This guard sits over a drone's rotor and keeps a flat hand, pressing with 2 N, off the hub. Air must pass freely, and the user takes it off to change a propeller.

Datum: the rotor's axis and the top face of the ring round it; angles run anticlockwise from +x, seen from above. The ring's lip has a radius of 38.8 mm and is 1 mm high, over a neck of 38.1 mm. It is free from 108° round by 180° to 310°. Two ribs under the lip prevent turning: their flanks lie 2.5 mm from the radial lines at 135° and 292°, on the side toward 215°.

At y = 37 mm the next rotor's guard begins. A pocket 1.4 mm wide at x = 3, y = 35.9 opens upward and toward the rotor. Its floor lies 2.6 mm under the datum face; its outer wall, at y = 36.55, rises only 1.4 mm from that floor.

The hub is 14.4 mm across and level with the datum face. We need 400,000 a year.

Air wants few, thin ribs, while the 2 N hand wants stiffness, so the material is polypropylene with 30% glass. It also lets the tabs flex.

Four round ribs of 1.4 mm run up to a short centre bar and an open hoop. Their undersides pass nearly 8 mm above the hub. I expect 3 to 4 mm of sag under the hand, which a test must confirm.

The rim follows the free part of the lip only. Three tabs, 4.6 mm wide, hook 0.6 mm under it. The outer two stand beside the ring's ribs with 0.2 mm of play, so the cage can't turn. Where there is no lip, the fourth rib ends in a 1.2 mm peg in the pocket. With its foot held, the dome works as an arch.

A window in the rim above each barb lets the mould form the catching face without a slide.

The part in build123d (millimetres):

```python
"""Cage B. The ring's top face, the brief's datum, lies at z = 21. cage() builds the mirror image: an angle a there is 180 - a in the brief."""

import math
from functools import cache
from build123d import *

DRAFT = 1.0
ROTOR_Y = 37
RING_TOP = 21
LIP_Z = 20
LIP_R = 38.8
CAGE_Z, CAGE_FLAT_R, CAGE_KNEE_R, HOOP_R, CAGE_RIB_D, HOOP_D = 29.5, 24.5, 14, 17.6, 1.4, 1.3
CAGE_NODES = [(-3, 2.6), (5.7, -1.3)]
CAGE_RIBS = [(0, 246), (1, 293), (1, 36), (0, 90)]
RIM_FROM, RIM_TO, RIM_BORE_R, RIM_R, RIM_T, RIM_SKIRT_Z, CAGE_TIE_Y = -124, 70, 38, 40, 1.05, 19.4, 35.9
CAGE_PEG_D, CAGE_PEG_Z = 1.2, 18.4
TAB_ANGLES, TAB_W, TAB_TIP_Z, TAB_BARB_Z, TAB_UNDERCUT = (-112, -35, 45), 4.6, 14.6, LIP_Z - 0.05, 0.6


def tan(degrees):
    return math.tan(math.radians(degrees))


def polar(radius, degrees):
    return radius * math.cos(math.radians(degrees)), radius * math.sin(math.radians(degrees))


def block(x0, x1, y0, y1, z0, z1, draft=0.0):
    """A box with the given sizes at z0, which narrows by the draft on its way up or down to z1."""
    lean = abs(z1 - z0) * tan(draft)
    ends = [Wire.make_polygon([(x0 + k, y0 + k, z), (x1 - k, y0 + k, z), (x1 - k, y1 - k, z), (x0 + k, y1 - k, z)]) for z, k in ((z0, 0), (z1, lean))]
    return Solid.extrude(Face(ends[0]), (0, 0, z1 - z0)) if not draft else Solid.extrude_taper(Face(ends[0]) if z1 > z0 else -Face(ends[0]), (0, 0, z1 - z0), draft)


def peg(x, y, diameter, z0, z1, draft=0.0):
    """A round pin with that diameter at z0, which narrows by the draft on its way up or down to z1."""
    base, height = Plane((x, y, z0), z_dir=(0, 0, z1 - z0)), abs(z1 - z0)
    return Solid.make_cone(diameter / 2, diameter / 2 - height * tan(draft), height, base) if draft else Solid.make_cylinder(diameter / 2, height, base)


def turned(points):
    """A solid of revolution about z through (r, z) points."""
    return Solid.revolve(Face(Wire.make_polygon([(r, 0, z) for r, z in points])), 360, Axis.Z)


def along(points, y0, y1):
    """An end profile of (x, z) points, drawn from y0 to y1."""
    return Solid.extrude(Face(Wire.make_polygon([(x, y0, z) for x, z in points])), (0, y1 - y0, 0))


def dome():
    """Radius and height of the line that the cage's ribs follow: flat, then over a knee down to the rim."""
    return [(0, CAGE_Z), (CAGE_FLAT_R, CAGE_Z), (LIP_R + 0.1, RING_TOP + 0.65)]


def dome_z(radius):
    """Its height on the straight slope below the knee."""
    (r0, z0), (r1, z1) = dome()[1:]
    return z0 + (z1 - z0) * (radius - r0) / (r1 - r0)


def rib_point(rib, radius):
    """Where a rib crosses that radius, in plan."""
    node, way = Vector(CAGE_NODES[rib[0]]), Vector(polar(1, rib[1]))
    return node + way * (math.sqrt(radius**2 - node.length**2 + node.dot(way) ** 2) - node.dot(way))


def rod(path, diameter):
    start = Plane(path @ 0, z_dir=path % 0).rotated((0, 0, 40))
    return Solid.sweep(Face(Wire.make_circle(diameter / 2, start)), path)


@cache
def cage():
    """The mirror image of this cage: an open rim with three snap tabs, four ribs, an open hoop and a centre bar."""
    seat_z, inner, up = RING_TOP + 0.05, RIM_R - RIM_T, Vector(0, 0, 1)
    tie_r = math.hypot(CAGE_NODES[0][0], CAGE_TIE_Y)
    with BuildPart() as part:
        # Rim and tabs
        with BuildSketch(Plane.XZ.rotated((0, 0, RIM_FROM))):
            Polygon((RIM_BORE_R, seat_z), (inner, seat_z), (inner + 0.04, RIM_SKIRT_Z), (RIM_R - 0.05, RIM_SKIRT_Z), (RIM_R, seat_z + 0.4), (RIM_R - 0.02, seat_z + 0.8), (RIM_R - 0.5, seat_z + 1.35), (RIM_BORE_R + 0.3, seat_z + 1.35), (RIM_BORE_R, seat_z + 1), align=None)
        revolve(axis=Axis.Z, revolution_arc=RIM_TO - RIM_FROM)
        add(block(0, 50, ROTOR_Y - 0.15, 50, 0, 30), mode=Mode.SUBTRACT)
        barb, half = LIP_R - TAB_UNDERCUT, TAB_W / 2
        tab = Rot(0, 0, 180) * turned([(barb, TAB_BARB_Z), (barb + 0.01, TAB_BARB_Z - 0.4), (barb + 0.3, TAB_TIP_Z), (barb + 1.05, TAB_TIP_Z), (RIM_R - 0.3, RIM_SKIRT_Z), (RIM_R - 0.3, TAB_BARB_Z)])
        tab &= Rot(0, 0, -90) * along([(half - 0.2, TAB_TIP_Z - 1), (half, RING_TOP), (-half, RING_TOP), (0.2 - half, TAB_TIP_Z - 1)], 30, 45)
        window = block(30, 45, -half - 0.15, half + 0.15, TAB_BARB_Z, 25, -DRAFT) & peg(0, 0, 2 * inner + 0.1, TAB_BARB_Z, 25, -DRAFT)
        for angle in TAB_ANGLES:
            add(Rot(0, 0, angle) * window, mode=Mode.SUBTRACT)
            add(Rot(0, 0, angle) * tab)
        # Ribs; the last ends on a tie that runs along the wall between two rings
        for rib in CAGE_RIBS:
            end_r = tie_r if rib is CAGE_RIBS[-1] else LIP_R + 0.1
            with BuildLine() as path:
                FilletPolyline(Vector(CAGE_NODES[rib[0]]) + up * CAGE_Z, rib_point(rib, CAGE_FLAT_R) + up * CAGE_Z, rib_point(rib, end_r) + up * dome_z(end_r), radius=CAGE_KNEE_R)
            add(rod(path.wire(), CAGE_RIB_D))
        tie = [Vector(x, CAGE_TIE_Y, dome_z(math.hypot(x, CAGE_TIE_Y)) + lift) for x, lift in ((CAGE_NODES[0][0], 0), (6, 0), (14.2, 0.05))]
        hoop = [rib_point(rib, HOOP_R) + up * CAGE_Z for rib in (CAGE_RIBS[0], CAGE_RIBS[2], CAGE_RIBS[3])]
        bar = [Vector(node) + up * CAGE_Z for node in CAGE_NODES]
        for path in (Edge.make_three_point_arc(*tie), Edge.make_three_point_arc(*hoop), Edge.make_line(*bar)):
            add(rod(Wire([path]), HOOP_D))
        for joint in (tie[0], hoop[0], hoop[2], *bar):
            add(Pos(joint) * Rot(12, 9, 25) * Solid.make_sphere(CAGE_RIB_D / 2 + 0.08))
        # Peg that anchors the last rib in its pocket, so that the dome works as an arch
        add(peg(tie[0].X, tie[0].Y, CAGE_PEG_D, CAGE_PEG_Z, tie[0].Z, -0.6))
    return part.part


with BuildPart() as part:
    add(cage().mirror(Plane.YZ))

result = part.part
```
